This part collects the charge that a gas analyser measures: ions arriving directly, or electrons from a multiplier plate.

Heights run from the end of the signal pin that carries the part, positive toward the incoming ions.

- The pin is 1.6 mm in diameter and lies on the axis. It must conduct the signal away.
- A guard tube of 7 mm outside diameter surrounds the pin and ends at -4 mm. Stay 1 mm clear of it.
- The multiplier plate's back is at +5.3 mm. Ions come through its 4.5 mm centre hole. Electrons leave the area around the hole, and the back stands at -90 V.
- Ions that strike metal knock electrons out; as few as possible may escape.
- The rest of the detector slides on over this part. Its narrowest opening is 12.4 mm; keep 0.5 mm from it.
- Vacuum of 1e-10 mbar, baked at 200 °C.
- 1,000 a year.

Two kinds of charge arrive in two places, so the part is a cup for the ions with a brim for the electrons. It is turned from 304L, which suits vacuum and the bake, and brazed to the pin.

The 6 mm bore takes in everything that comes through the 4.5 mm hole. It is 4.3 mm deep, so of the electrons knocked from the middle of its floor only about 3² / (3² + 4.3²) = 33% can leave directly; the wall catches the others.

The brim is 11 mm across and 0.8 mm thick. It stands 1 mm from the plate's back, and the 90 V between them drives the electrons across. The detector's 12.4 mm opening passes it with 0.7 mm all round.

The floor is 2.5 mm thick to give the pin a long joint, in a 1.7 mm hole that leaves 0.05 mm for braze. The cup's underside is 1.5 mm from the guard tube.

The part in CadQuery (millimetres):

```python
"""Faraday cup. The signal pin ends at z = 0.5, so z is 0.5 more than the brief's heights."""

import cadquery as cq

SENSOR_L = 117
PIN_TOP = 0.5
PIN_HOLE = 1.7
SPACER_H = 1.5
ELECTRODE_T = 0.8
APERTURE_T = 2
CAGE_H = 12
ROD_L = 80
ROD_GAP = 1.5
CUP_D, CUP_BORE, CUP_BRIM_D, CUP_BRIM_T, CUP_GRIP = 7.5, 6, 11, 0.8, 2.5
MCP_T = 0.6
MCP_DROP = 7
CAGE_Z = SENSOR_L - CAGE_H
ANODE_Z = CAGE_Z - ELECTRODE_T
FOCUS_Z = ANODE_Z - SPACER_H - ELECTRODE_T
SOURCE_Z = FOCUS_Z - SPACER_H - APERTURE_T
ROD_Z = SOURCE_Z - ROD_GAP - ROD_L / 2
EXIT_Z = ROD_Z - ROD_L / 2 - ROD_GAP - APERTURE_T
CONTACT_Z = EXIT_Z - MCP_DROP
CUP_TOP = CONTACT_Z - MCP_T - 1


def shaft(d, z0, z1):
    return cq.Workplane("XY").workplane(offset=z0).circle(d / 2).extrude(z1 - z0)


cup = (
    shaft(CUP_BRIM_D, CUP_TOP - CUP_BRIM_T, CUP_TOP)
    .union(shaft(CUP_D, PIN_TOP - CUP_GRIP, CUP_TOP))
    .cut(shaft(CUP_BORE, PIN_TOP, CUP_TOP))
    .faces("<Z")
    .workplane(origin=(0, 0, 0))
    .hole(PIN_HOLE)
)

result = cup
```
